This disc carries everything that turns on a hand controller's base. Coordinates are in mm from the vertical axis.

Below:
- spindle with a 19.97 pilot, 6 high, and a 47 flange with six M3 screws on a 38 circle
- 6 mm stop pin at (-45, 0)
- 1 mm down, the base's gear room, open to radius 50.5, to be kept covered

Above:
- column, a channel open toward -x with 7 mm flanges, over x -14 to 20, y ±45: M4 threads at x -8 and 14, y ±41.5; 3 mm dowels at (3, ±41.5)
- gear case between the column's flanges, over x below -2, y ±37.5, within radius 50: M3 screws from above at (-7, 32), (-8, -14.5), (-37, -27.5); dowels at (-7, 25), (-12, -7)
- pinion shaft in a 10 × 19 × 5 bearing at (-26.1, 17.6), reaching down through the disc
- potentiometer with a 19.05 pilot at (-22.9, -23.7), held by two M2 cleats with their screws at (-36.5, -18.8) and (-9.3, -28.7)

Tilting load 14 N m; 30 a year.

A round plate with all its interfaces on two faces is best turned from a sawn disc of 6061, then drilled and bored on the mill from both sides.

At 104 mm across it overlaps the gear room by at least 1.5 mm. The thickness is 7 mm: that holds the 5 mm bearing over a 2 mm lip, and gives the spindle's M3 screws full threads. Under 14 N m the most loaded of the six takes 2 × 14 / (6 × 0.019) = 250 N.

A 20 mm bore centres the disc on the spindle. The column's screws come from below and are countersunk, since the base is only 1 mm away. The dowel holes are reamed to 2.98, so that the pins stay in the disc when column or case is lifted off.

Beyond x = 20 nothing stands on the disc. A curved pocket there, 4.5 deep from below, saves about 15 g out of sight.

CAD program (FreeCAD, mm):

```python
"""Turntable. Its underside lies at z = 50, its top at z = 57."""

import math
import FreeCAD as App
import Part
from FreeCAD import Vector

CLEAR = {2: 2.4, 2.5: 2.9, 3: 3.4, 4: 4.5, 5: 5.5}  # ISO 273 medium
SUNK_HEAD = 2.24  # ISO 10642, times the thread
BEARINGS = {6805: (25, 37, 7), 6801: (12, 21, 5), 6800: (10, 19, 5), 624: (4, 13, 5), 684: (4, 9, 4)}
PIN, STOP_PIN = 3, 6  # dowels and stop pins
TIGHT = {d: round(d - 0.02, 2) for d in (PIN, STOP_PIN)}  # their reamed holes
MODULE_1 = 0.4
MODULE_2 = 0.5
PINION_TEETH, FIRST_TEETH, MAIN_PINION_TEETH, MAIN_TEETH = 15, 75, 14, 112  # the disc's drive is geared 40:1
SENSOR_TEETH = 20
FIRST_CENTRES = MODULE_1 * (PINION_TEETH + FIRST_TEETH) / 2
MAIN_CENTRES = MODULE_2 * (MAIN_PINION_TEETH + MAIN_TEETH) / 2
SENSOR_CENTRES = MODULE_2 * (SENSOR_TEETH + MAIN_TEETH) / 2
BEARING_PRESS = 0.01
POT_PILOT = 19.05
CLEAT_RADIUS = 14.5
AZIMUTH_STOP_R = 45
SPINDLE_PILOT = 20
SPINDLE_SCREW_R = 19
TABLE_R, TABLE_Z, TABLE_T = 52, 50, 7
TABLE_TOP = TABLE_Z + TABLE_T
TABLE_POCKET, TABLE_POCKET_DEPTH = (37, 0, 70, 20), 4.5  # under the side that carries nothing: radius, middle, sweep and width
AZIMUTH_MOTOR = (-30, 0)
AZIMUTH_POT_ANGLE, AZIMUTH_CLEAT_ANGLES = 226, (160, 340)
GEAR_CASE_SCREWS, GEAR_CASE_PINS = [(-7, 32), (-8, -14.5), (-37, -27.5)], [(-7, 25), (-12, -7)]
COLUMN_HALF = 45
COLUMN_FLANGE = 7
COLUMN_Y = COLUMN_HALF - COLUMN_FLANGE / 2
COLUMN_SCREWS = [(x, y) for x in (-8, 14) for y in (-COLUMN_Y, COLUMN_Y)]
COLUMN_PINS = [(3, -COLUMN_Y), (3, COLUMN_Y)]
Z = Vector(0, 0, 1)


def polar(radius, angle, centre=(0, 0)):
    return centre[0] + radius * math.cos(math.radians(angle)), centre[1] + radius * math.sin(math.radians(angle))


def circle_of(radius, count, first=0):
    return [polar(radius, first + 360 * k / count) for k in range(count)]


def heading(a, b):
    return math.degrees(math.atan2(b[1] - a[1], b[0] - a[0]))


def cluster_of(motor, side):
    """The pinion shaft of a main drive lies at its centre distances from the joint and from the motor."""
    reach = math.hypot(*motor)
    swing = math.degrees(math.acos((reach**2 + MAIN_CENTRES**2 - FIRST_CENTRES**2) / (2 * reach * MAIN_CENTRES)))
    return polar(MAIN_CENTRES, heading((0, 0), motor) + side * swing)


AZIMUTH_CLUSTER = cluster_of(AZIMUTH_MOTOR, -1)
AZIMUTH_POT = polar(SENSOR_CENTRES, AZIMUTH_POT_ANGLE)
AZIMUTH_CLEATS = [polar(CLEAT_RADIUS, a, AZIMUTH_POT) for a in AZIMUTH_CLEAT_ANGLES]


def on(at, points):
    """The points of the level plane at that height, in space."""
    return [Vector(x, y, at) for x, y in points]


def arc_slot(at, radius, middle, travel, width):
    first, last = middle - travel / 2, middle + travel / 2
    inner, outer = radius - width / 2, radius + width / 2
    arcs = [
        (polar(outer, first), polar(outer, middle), polar(outer, last)),
        (polar(outer, last), polar(width / 2, last + 90, polar(radius, last)), polar(inner, last)),
        (polar(inner, last), polar(inner, middle), polar(inner, first)),
        (polar(inner, first), polar(width / 2, first - 90, polar(radius, first)), polar(outer, first)),
    ]
    return Part.Face(Part.Wire([Part.Arc(*on(at, points)).toShape() for points in arcs]))


def bored(points, into, d, depth, lead_in=0):
    tools = [Part.makeCylinder(d / 2, depth, p, into) for p in points]
    if lead_in:
        tools += [Part.makeCone(d / 2 + lead_in, d / 2, lead_in, p, into) for p in points]
    return tools


def countersunk(points, into, size, depth):
    return bored(points, into, CLEAR[size], depth, (SUNK_HEAD * size - CLEAR[size]) / 2)


def bearing_seat(points, into, number, through):
    """A seat with a lead-in. Its floor touches the outer ring only."""
    width = BEARINGS[number][2]
    return bored(points, into, seat_of(number), width, 0.3) + bored(points, into, lip_of(number), through)


def seat_of(number):
    return round(BEARINGS[number][1] - BEARING_PRESS, 2)  # N7


def lip_of(number):
    return {6805: 34, 6801: 18, 6800: 16, 624: 10.5, 684: 7}[number]


def half_section(profile):
    """The section of a turned piece: square corners (r, z, chamfer) or (r, z, 0, radius)."""
    corners = [Vector(p[0], 0, p[1]) for p in profile]
    starts, ends = [], []
    for k, corner in enumerate(corners):
        size = profile[k][-1]
        before, after = corners[k - 1], corners[(k + 1) % len(corners)]
        starts.append(corner + (before - corner).normalize() * size)
        ends.append(corner + (after - corner).normalize() * size)
    edges = []
    for k, corner in enumerate(corners):
        if len(profile[k]) == 4:
            centre = starts[k] + ends[k] - corner
            middle = centre + (corner - centre).normalize() * profile[k][3]
            edges.append(Part.Arc(starts[k], middle, ends[k]).toShape())
        else:
            edges.append(Part.LineSegment(starts[k], ends[k]).toShape())
        edges.append(Part.LineSegment(ends[k], starts[(k + 1) % len(corners)]).toShape())
    return Part.Face(Part.Wire(edges))


def turned(profile):
    return half_section(profile).revolve(Vector(0, 0, 0), Z, 360)


SPINDLE_SCREWS = circle_of(SPINDLE_SCREW_R, 6, 30)
TURNTABLE = [(SPINDLE_PILOT / 2, TABLE_Z, 0.4), (TABLE_R, TABLE_Z, 0, 2.5), (TABLE_R, TABLE_TOP, 0, 3.5), (SPINDLE_PILOT / 2, TABLE_TOP, 0.4)]

table = turned(TURNTABLE)
cuts = bored(on(TABLE_Z, SPINDLE_SCREWS), Z, 3, TABLE_T)
cuts += countersunk(on(TABLE_Z, COLUMN_SCREWS), Z, 4, TABLE_T)
cuts += bored(on(TABLE_Z, GEAR_CASE_SCREWS), Z, 3, TABLE_T)
cuts += bored(on(TABLE_Z, COLUMN_PINS + GEAR_CASE_PINS), Z, TIGHT[PIN], TABLE_T)
cuts += bored([Vector(-AZIMUTH_STOP_R, 0, TABLE_Z)], Z, TIGHT[STOP_PIN], TABLE_T)
cuts += bearing_seat(on(TABLE_TOP, [AZIMUTH_CLUSTER]), -Z, 6800, through=TABLE_T)
cuts += bored(on(TABLE_Z, [AZIMUTH_POT]), Z, POT_PILOT, TABLE_T)
cuts += bored(on(TABLE_Z, AZIMUTH_CLEATS), Z, 2, TABLE_T)
cuts.append(arc_slot(TABLE_Z, *TABLE_POCKET).extrude(Z * TABLE_POCKET_DEPTH))

result = table.cut(cuts)
Part.show(result)
```
